Four robot fingers, each built on its own knuckle block, have to be joined to a palm. Datum: the palm's front face (x = 0, positive toward the back of the hand), its lower edge (z = 0, up to the wrist) and the middle of the four fingers (y = 0).

- Knuckles at y = ±10.75 and ±32.25, each 18 mm wide. Their seats on this part face down and back, 49° below level, centred at x = 0, z = −11.3, and are 8.6 mm high.
- Each has a tapered socket (4.6 mm, 2.8 deep), 0.1 mm below the seat's centre line, with M3 pilots 5.5 mm to either side.
- Palm: M3 pilots at y = −9.5 and 14.5, z = 6.
- Fingertips lie 139 mm below the palm's edge; each can push 2.4 N at stall.
- Fingers must come off one at a time.
- Yearly need: 60.

One bar keeps the four fingers in line, and a tab ties it to the palm. It is PLA, printed on its flat front (x = −5) so that the fingers' load runs along the layers.

The bar is 82.5 mm long, the width of four knuckles at their pitch. Its slanted face has one tapered dowel for each finger, and a ledge 1.8 mm high along the seats' upper edge stops a knuckle turning on its dowel. Two M3 × 10 screws a finger pass 3 mm of bar and go 7 mm into the knuckle, so each finger comes off alone.

The tab is 5 mm thick and lies on the palm's front. Its two screws are 6 mm from the palm's edge, on which the rail pries. With all fingers stalled that is 4 × 2.4 × 0.139 = 1.33 N m, or 111 N a screw. The short tab makes this the joint to watch.

CAD program (CadQuery, mm):

```python
"""Finger rail. A bar whose slanted face takes the four knuckles, and a tab that lies on the palm.

The brief's datum lies at x = -16, y = 6.5, z = -189 here; the axes point the same ways.
"""

import math

import cadquery as cq

M3_CLEAR = 3.4
M3_SINK = 6.4
GAP = 0.3
DOWEL_D, DOWEL_TIP, DOWEL_H, PUSH_FIT = 4.4, 3.6, 2.5, 0.1  # printed tapered dowels locate the screwed joints
EAR_T = 2.4
MIC_HORN = 15
HALF = 9
PITCH = 21.5
SERVO_LEAN = 49
ROD_Z = 9
POST_Z = 19
POST_END = -45
BALL_D = 6
THROW_T = 3
RAIL_T, RAIL_TAB_T, RAIL_SCREW_Y, RAIL_SCREW_Z = 3, 5, 5.5, 23.2  # thickness of the bar under a screw's head, and of the tab; a finger's screws, in its slanted frame
HAND_MID, KNUCKLE_X, KNUCKLE_Z = 6.5, -4, -249.5
FINGERS = {name: HAND_MID + (k - 1.5) * PITCH for k, name in enumerate(("index", "middle", "ring", "little"))}
PALM_X = (-16, -10.4)
PALM_END = -189

STACK = MIC_HORN + THROW_T + BALL_D / 2  # in each knuckle, from its servo's ears to the rod that bends the finger
LEAN = math.radians(SERVO_LEAN)
# The knuckles' slanted frame, drawn on as (y, z), with its x as the normal
RAIL_FRAME = cq.Plane(
    origin=(KNUCKLE_X, 0, KNUCKLE_Z),
    xDir=(0, 1, 0),
    normal=(math.cos(LEAN), 0, -math.sin(LEAN)),
)


def slanted(x):
    """A workplane across the slanted frame, at x along it."""
    return cq.Workplane(RAIL_FRAME).workplane(offset=x)


ys, back, top = list(FINGERS.values()), PALM_X[0] - RAIL_TAB_T, PALM_END - GAP
width = ys[-1] - ys[0] + 2 * HALF
low, high = ((p.x, p.z) for p in (RAIL_FRAME.toWorldCoords((0, z, POST_END)) for z in (POST_Z, 30)))

bar = (
    cq.Workplane("XZ", origin=(0, ys[0] - HALF, 0))
    .polyline([low, high, (high[0], top - 2), (back, top - 2), (back, low[1] + 2)])
    .close()
    .extrude(-width)
)
step = cq.Workplane("XY").box(high[0] - back, 42, 2, centered=False).translate((back, -11, top - 2))
tab = (
    cq.Workplane("YZ", origin=(back, 0, 0))
    .polyline([(-11, top), (31, top), (29, -177), (-9, -177)])
    .close()
    .extrude(RAIL_TAB_T)
    .edges("|X and >Z")
    .fillet(3)
)

# squares the knuckles
lip_z = ROD_Z + STACK - EAR_T + PUSH_FIT
lip = slanted(POST_END).moveTo(HAND_MID, (lip_z + 30) / 2).rect(width, 30 - lip_z).extrude(1.8)

# Tapered dowels
dowel = cq.Solid.makeCone(DOWEL_D / 2, DOWEL_TIP / 2, DOWEL_H)
dowels = (
    slanted(POST_END)
    .pushPoints([(y, RAIL_SCREW_Z) for y in ys])
    .eachpoint(lambda loc: dowel.moved(loc), True)
)

rail_screws = [(y + k * RAIL_SCREW_Y, RAIL_SCREW_Z) for y in ys for k in (-1, 1)]
clearances = slanted(POST_END - RAIL_T - 1).pushPoints(rail_screws).circle(M3_CLEAR / 2).extrude(RAIL_T + 2)
sinks = slanted(POST_END - RAIL_T).pushPoints(rail_screws).circle(M3_SINK / 2).extrude(-15)
tab_clearances = (
    cq.Workplane("YZ", origin=(back - 1, 0, 0))
    .pushPoints([(y, -183) for y in (-3, 21)])
    .circle(M3_CLEAR / 2)
    .extrude(RAIL_TAB_T + 1)
)

result = (
    bar.union(step)
    .union(tab)
    .union(lip)
    .union(dowels)
    .cut(clearances)
    .cut(sinks)
    .cut(tab_clearances)
)
```
